Please design a flat strut with holes on an 8 mm pitch; a rig takes four, and we build one rig a year. Datum: the first hole's axis.

- Two struts set the tilt of a gearbox: snap pins at 8 and 24 mm, a 4.7 mm axle at 48 mm. The user moves the pins to other holes for another tilt.
- One holds down a turning axle at 0, with pins at 32 and 48 mm. The axle pulls along the strut with up to 8 N.
- One is a jaw: pins at 0 and 16 mm. Its far end must touch a camera's painted front, 51.7 mm from the datum, with about 1 N and without a sharp edge.

Pins are 5.06 mm, and their lips snap into recesses 6.2 mm wide and 0.8 mm deep on both faces. Neighbours on either face leave 8 mm.

Pins are called for at 0, 8, 16, 24, 32 and 48 mm, and the tilt must be movable, so the beam has all seven holes from 0 to 48 mm.

Its ends are round, with a radius of 3.7 mm. That puts the jaw's tip at 48 + 3.7 = 51.7 mm, where the camera's front is. But such an end is round only as seen from the face: left plain, it would meet the paint along a 7.8 mm line with a square edge at each end, and the brief allows no sharp edge. So the outline is rounded to 0.3 mm on both faces, all the way round, and either end can be the jaw's tip. The line on the paint is then 7.2 mm long, and the 0.6 mm rim outside each recess keeps 0.3 mm of flat.

The thickness is 7.8 mm in the 8 mm gap. At a hole about 17 mm² remain beside the bore and recesses, so 8 N gives 0.5 MPa. Strength doesn't decide anything here, and material can go: pockets between the holes leave a 1.6 mm web, with 1.1 mm rims and 1.0 mm of wall round each bore. Between recess and pocket only 0.4 mm is left, about one pass of the laser, and it may come out ragged. The pins hold all the same, as their lips bear on the recess's floor, which stands on the 1.0 mm wall.

It is laser-sintered in PA12, lying flat, and the holes are reamed to 5.0 mm, so that pins grip and an axle turns.

The part in CadQuery (millimetres):

```python
"""Slant beam."""

import cadquery as cq

P = 8.0  # pitch of studs and holes
PLAY = 0.1  # off each side of an element
ROOF = 1.1
HOLE_D = 5.0
CBORE_D, CBORE_H = 6.2, 0.8
BOSS_D = 7.4  # bushes, connectors and the ends of flat beams
HUB_D = 6.8
THICK = P - 2 * PLAY
GEAR_WEB = 1.6
EDGE_R = 0.3  # round the outline of both faces; the rim outside a recess is 0.6 wide


def hole_core(length):
    """The room of a pin hole with a counterbore at each end, along z about its middle."""
    return (
        cq.Workplane("XY")
        .cylinder(length, HOLE_D / 2)
        .pushPoints([(0, 0, -length / 2), (0, 0, length / 2)])
        .cylinder(2 * CBORE_H, CBORE_D / 2)
    )


def neck_core():
    """The waisted pocket between two holes, from its floor up."""
    hubs = cq.Workplane("XY").pushPoints([(-P / 2, 0), (P / 2, 0)]).circle(HUB_D / 2 + PLAY).extrude(P / 2)
    return cq.Workplane("XY").rect(2.8, BOSS_D - 2 * ROOF).extrude(P / 2).cut(hubs)


def make_slant_beam():
    """Its outline is rounded on both faces, as the jaw's tip touches a camera's paint."""
    beam = (
        cq.Workplane("XY")
        .center(3 * P, 0)
        .slot2D(6 * P + BOSS_D, BOSS_D)
        .extrude(THICK / 2, both=True)
        .faces("|Z")
        .edges()
        .fillet(EDGE_R)
    )

    hole = hole_core(THICK)
    for k in range(7):
        beam = beam.cut(hole.translate((k * P, 0, 0)))

    upper = neck_core().translate((0, 0, GEAR_WEB / 2))
    lower = upper.mirror("XY")
    for k in range(6):
        middle = ((k + 0.5) * P, 0, 0)
        beam = beam.cut(upper.translate(middle)).cut(lower.translate(middle))
    return beam


result = make_slant_beam()
```
